Behind a side door that users open without tools lie mains wiring and fans. A fixed guard must close the frame's opening there.

- Opening: 530 mm wide between posts and 516 mm high between a lower and an upper tube. All outer faces lie in one plane.
- M4 threads in the two tubes, 200 mm either side of the opening's middle: 13 mm below its lower edge and 17 mm above its upper edge.
- No finger may pass (12 mm test probe), and removal must need a tool.
- The nearest thing inside stands 60 mm behind the plane.
- The guard must be earthed through its mounting. The frame is powder coated, but its threads are bare.
- Dry indoor air; one per machine, 300 a year.

A flat plate is enough, because the frame's faces lie in one plane and nothing inside is near. I cut it by laser from 1.2 mm galvanised sheet, which needs no paint and conducts to the frame through its screws. If someone leans on it, it can give some millimetres and still stay far from the parts 60 mm behind.

It measures 520 x 567 mm. It laps the lower tube by 25 mm and the upper one by 26 mm, so the screws sit well inside its edges. Beside each post it leaves a 5 mm gap, less than half of the finger probe.

Four 4.5 mm holes match the threads, and the screws make removal a job for a tool. The corners have a 4 mm radius for the hands that lift it out. There are no vents.

The part in build123d (millimetres):

```python
"""Bay wall. Shuts off the mains and the fans behind the lower right door.

The origin is on the floor, under the middle of the machine's frame, with x outward through the guard and z up.
The frame's outer plane lies at x = 440; the opening runs from z = 155 to 671, with its middle at y = 0.
"""

from typing import NamedTuple
from build123d import *

X = Vector(1, 0, 0)
Y = Vector(0, 1, 0)
ORIGIN = Vector(0, 0, 0)
CUT, SIDES = Mode.SUBTRACT, (-1, 1)
HALF_W = 440
REAR_T = 1.2
BAY_WALL_Y, BAY_WALL_Z = 260, (130, 697)


def aim(at, z, x=None):
    """A place whose z axis points that way."""
    return Location(Plane(Vector(at), x_dir=x or (Y if abs(Vector(z).X) > 0.9 else X), z_dir=z))


def about(width, middle=0):
    return middle - width / 2, middle + width / 2


def size(span):
    return abs(span[1] - span[0])


def block(xs, ys, zs, mode=Mode.ADD, r=0, along=Axis.Z):
    """A box between limits; r rounds its edges along one axis."""
    solid = Solid.make_box(size(xs), size(ys), size(zs), Plane((min(xs), min(ys), min(zs))))
    add(solid.fillet(r, solid.edges().filter_by(along)) if r else solid, mode=mode)


def rounds(points, way, d, length, mode=Mode.ADD):
    """A cylinder from each point, running that way."""
    with Locations(*[aim(p, way) for p in points]):
        Cylinder(d / 2, length, align=(Align.CENTER, Align.CENTER, Align.MIN), mode=mode)


def drill(points, way, d, depth):
    rounds(points, way, d, depth, CUT)


CLEARANCE = {3: 3.4, 4: 4.5, 5: 5.5, 6: 6.6, 8: 9}


class Screws(NamedTuple):
    """A set of like screws: where their heads bear, the way that they are driven, and the thickness that they clamp."""

    d: int
    length: float
    grip: float
    way: Vector
    points: list
    head: str = "Button"

    def moved(self, place):
        return self._replace(points=[(place * Pos(p)).position for p in self.points], way=Plane(place * aim(ORIGIN, self.way)).z_dir)


def clear(*sets, sunk=0):
    """Clearance holes for these screws; sunk is the depth of a counterbore."""
    for s in sets:
        drill(s.points, s.way, CLEARANCE[s.d], s.grip)
        if sunk:
            drill(s.points, -s.way, 2 * s.d, sunk)


BAY_WALL_SCREWS = Screws(4, 6, REAR_T, -X, [(HALF_W + REAR_T, s * 200, z) for s in SIDES for z in (142, 688)])

with BuildPart() as part:
    block((HALF_W, HALF_W + REAR_T), about(2 * BAY_WALL_Y), BAY_WALL_Z, r=4, along=Axis.X)
    clear(BAY_WALL_SCREWS)

result = part.part
```
